- Job: close a 4U space in a 19-inch rack against returning exhaust air, without vents.
- Datum: centre of the space, on the rails' front surface.
- Rails: inner edges at x = ±225 mm. Panel 482.6 mm wide, at most 177.0 mm high with its finish.
- Fixings: four M6 screws with 12 mm heads at x = ±232.55, z = ±50.8 mm, each clamping with 2,500 N. Rail spacing varies by ±1 mm across.
- Nut cages: beside each screw, two 8 mm wide lips, 4.25 to 5.75 mm from its axis, stand 0.5 mm proud, with their outer edges bevelled to 5.25 mm at the top.
- Room: 15 mm behind the datum.
- Load: a 150 N palm push at the centre; no set, at most 5 mm of movement.
- Mass: at most 1.1 kg.
- Handling: gripped bare-handed by the short ends.
- Surroundings: indoor air, up to 50 °C; low-gloss black, no rust.
- Quantity: 20,000 a year, at low unit cost.

A palm's push on a wide, thin face calls for depth at its edges. I use 1.2 mm DC01 steel; 1.5 mm would weigh about 1.2 kg. Two flanges make the panel 14.5 mm deep and keep the bending stress near 116 MPa, against a least yield of 140 for DC01. They are 435 mm long, so they pass between the rails with 7.5 mm a side. Slits 3 mm deep free the ends of the bends without opening a notch to the air.

Each short end folds back into a 3.6 mm hem, which gives the hand a round edge. The hem stays open, so a 10 mm bore collar fills its gap around each screw and carries the clamping force. Slots of 10.5 × 7 mm take up the rail error.

At 20,000 a year a progressive die makes the whole shape from one sheet. Black textured powder coat follows the bending. The bare height of 176.8 mm leaves room for it, though only just.

The part in CadQuery (millimetres):

```python
"""Panel. Face in the XZ plane, centred; the flanges point to +y.

The front of the face is at y = 0. The rails' front surface, the brief's datum,
is at y = 4.1: behind the 3.6 hem and the 0.5 lips of the nut cages.
"""

import cadquery as cq

WIDTH = 482.6
HEIGHT = 176.8                      # 4U panel: stays under 177 with its coat
DEPTH = 14.5
SHEET = 1.2
SLOT_PITCH_X = 465.1                # EIA-310-D rail centres
SLOT_PITCH_Z = 101.6                # third and tenth rail hole of the 4U space
SLOT_L, SLOT_W = 10.5, 7            # M6 with side play
FLANGE_L = 435                      # passes the 450 opening between the rails
FLANGE_R = 2
BEND_R = 1.2                        # inside
BEND_ZONE = BEND_R + SHEET
SLIT_W = 0.1                        # lanced between each bend and its ear
SLIT_DEPTH = BEND_ZONE + SHEET / 2          # ends past the bend, so that it does not tear
HEM_R = SHEET / 2                   # inside; left open, as the die cannot press a hem shut
HEM_ZONE = HEM_R + SHEET
HEM_L = HEM_ZONE + 12 * SHEET
HEM_CORNER_R = 1
COLLAR_D, COLLAR_WALL = 10, SHEET / 2       # spacer in the open hem, under each screw's head

front = cq.Workplane("XZ")
back = cq.Workplane("XZ", origin=(0, SHEET, 0))
screws = (SLOT_PITCH_X, SLOT_PITCH_Z, 2, 2)

# Face, with each end hemmed back behind it to form an ear
panel = (
    cq.Workplane("XY", origin=(0, HEM_ZONE, 0))
    .slot2D(WIDTH, 2 * HEM_ZONE)
    .slot2D(WIDTH - 2 * SHEET, 2 * HEM_R)
    .extrude(HEIGHT / 2, both=True)
    .cut(
        cq.Workplane("XY", origin=(0, HEM_ZONE, 0))
        .box(WIDTH - 2 * HEM_L, 2 * HEM_ZONE, HEIGHT, centered=(True, False, True))
    )
    .edges("|Y")
    .fillet(HEM_CORNER_R)
)

# Collars, drawn from the hems, stand on the back of the face
panel = panel.union(
    back.rarray(*screws).circle(COLLAR_D / 2 + COLLAR_WALL).extrude(-2 * HEM_R)
).cut(
    back.rarray(*screws).circle(COLLAR_D / 2).extrude(-2 * HEM_ZONE)
)

# Mounting slots
panel = panel.cut(front.rarray(*screws).slot2D(SLOT_L, SLOT_W).extrude(-SHEET))

# Room for the two bends, and a slit at each of their ends
panel = panel.cut(
    front.rarray(1, HEIGHT, 1, 2).rect(FLANGE_L, 2 * BEND_ZONE).extrude(-SHEET)
).cut(
    front.rarray(FLANGE_L + SLIT_W, HEIGHT, 2, 2).rect(SLIT_W, 2 * SLIT_DEPTH).extrude(-SHEET)
)

# Top flange
flange = (
    cq.Workplane("YZ")
    .moveTo(0, HEIGHT / 2 - BEND_ZONE)
    .radiusArc((BEND_ZONE, HEIGHT / 2), BEND_ZONE)
    .lineTo(DEPTH, HEIGHT / 2)
    .lineTo(DEPTH, HEIGHT / 2 - SHEET)
    .lineTo(BEND_ZONE, HEIGHT / 2 - SHEET)
    .radiusArc((SHEET, HEIGHT / 2 - BEND_ZONE), -BEND_R)
    .close()
    .extrude(FLANGE_L / 2, both=True)
    .faces(">Y")
    .edges("|Z")
    .fillet(FLANGE_R)
)

result = panel.union(flange).union(flange.mirror("XY"))
```
